At the head of a glazing manipulator, a hydraulic slewing actuator is carried by a tilting bracket. This part is the bracket's front wall, to which the actuator is fixed.

From the flange's centre, the actuator's face is 156 mm wide and 118 mm high. It has four M16 threads, 28 mm deep, at 62 mm to each side and 40 mm up and down. It also has two 16.05 mm dowel holes, 29 mm deep, at 62 mm to each side on the middle line, whose spacing may be 0.5 mm out. Behind the wall stand two upright plates, each from 27.3 to 40 mm off centre.

A slewed 800 kg pane twists the joint with 4.7 kN m, and pane and head hang on it with about 9.5 kN. Actuators must be exchangeable on site. Build rate: 50 a year.

Friction is to carry the twist, with dowels behind it. Four M16 screws of class 10.9, at 110 kN each, act 74 mm from the centre: 4 x 110 x 0.15 x 0.074 = 4.9 kN m against 4.7. The 9.5 kN of weight uses up that margin, so two 16 mm dowels back it up. Alone they would carry twist and weight together at up to 210 MPa in shear.

The wall is 15.88 mm S355, 160 x 118 mm, cut by laser. Drilling and reaming follow the welding, which would pull finished holes out of place. The flange face stays unpainted for the friction.

One dowel seat is a round 16 mm press fit, 11.5 mm deep. The other is a slot, 17 x 16.05 mm, that points at the first, so it accepts the 0.5 mm spacing error yet still stops rotation. Holes of 8 mm behind both seats let the dowels be knocked out.

The model, in CadQuery:

```python
"""Bracket face. z points up, and z = 0 lies 29 above the flange's centre. x = 0 is the wall's back, and the actuator lies toward -x."""

import math
import cadquery as cq

T16 = 15.88
CLEAR = {3: 3.4, 4: 4.5, 5: 5.5, 6: 6.6, 8: 9, 10: 11, 12: 13.5, 16: 17.5}  # clearance holes
BRACKET_Y = 78
BRACKET_Z = (-88, 30)
BRACKET_SCREW = 16
BRACKET_SCREW_Y = 62
BRACKET_SCREW_Z = (-69, 11)
DOWEL = (16, 40)
DOWEL_SEAT = 11.5
DOWEL_VENT = 8
REAM_STOCK = 0.5
DOWEL_SLOT = (17, 16.05)  # the second seat is a slot that points at the first, so the flange goes on with its holes' pitch up to 0.5 out
SIDES = (-1, 1)


def tan(degrees):
    return math.tan(math.radians(degrees))


def middle(ends):
    return (ends[0] + ends[1]) / 2


def span(ends):
    return abs(ends[1] - ends[0])


BRACKET_SCREWS = [(s * BRACKET_SCREW_Y, z) for s in SIDES for z in BRACKET_SCREW_Z]
BRACKET_DOWELS = [(s * BRACKET_SCREW_Y, middle(BRACKET_SCREW_Z)) for s in SIDES]  # alone they would take a slewed pane's twist at 190 MPa

plate = (
    cq.Workplane("YZ")
    .center(0, middle(BRACKET_Z))
    .rect(2 * BRACKET_Y + 4, span(BRACKET_Z))
    .extrude(-T16)
    .edges("|X")
    .fillet(6)
    .faces(">X")
    .workplane(origin=(0, 0, 0))
    .pushPoints(BRACKET_SCREWS)
    .hole(CLEAR[BRACKET_SCREW])
    .pushPoints(BRACKET_DOWELS)
    .hole(DOWEL_VENT)  # to knock the dowels out
)

drilled = DOWEL[0] - REAM_STOCK
plate = (
    plate.copyWorkplane(cq.Workplane("YZ", origin=(-T16, 0, 0)))
    .moveTo(*BRACKET_DOWELS[0])
    .circle(DOWEL[0] / 2)
    .cutBlind(DOWEL_SEAT)
    .moveTo(*BRACKET_DOWELS[1])
    .slot2D(*DOWEL_SLOT)
    .cutBlind(DOWEL_SEAT)
)

drill_point = cq.Solid.makeCone(drilled / 2, 0, drilled / 2 / tan(59))
drill_points = (
    cq.Workplane("YZ", origin=(-T16 + DOWEL_SEAT, 0, 0))
    .pushPoints(BRACKET_DOWELS)
    .eachpoint(lambda place: drill_point.moved(place), useLocalCoordinates=True)
)

result = plate.cut(drill_points)
```
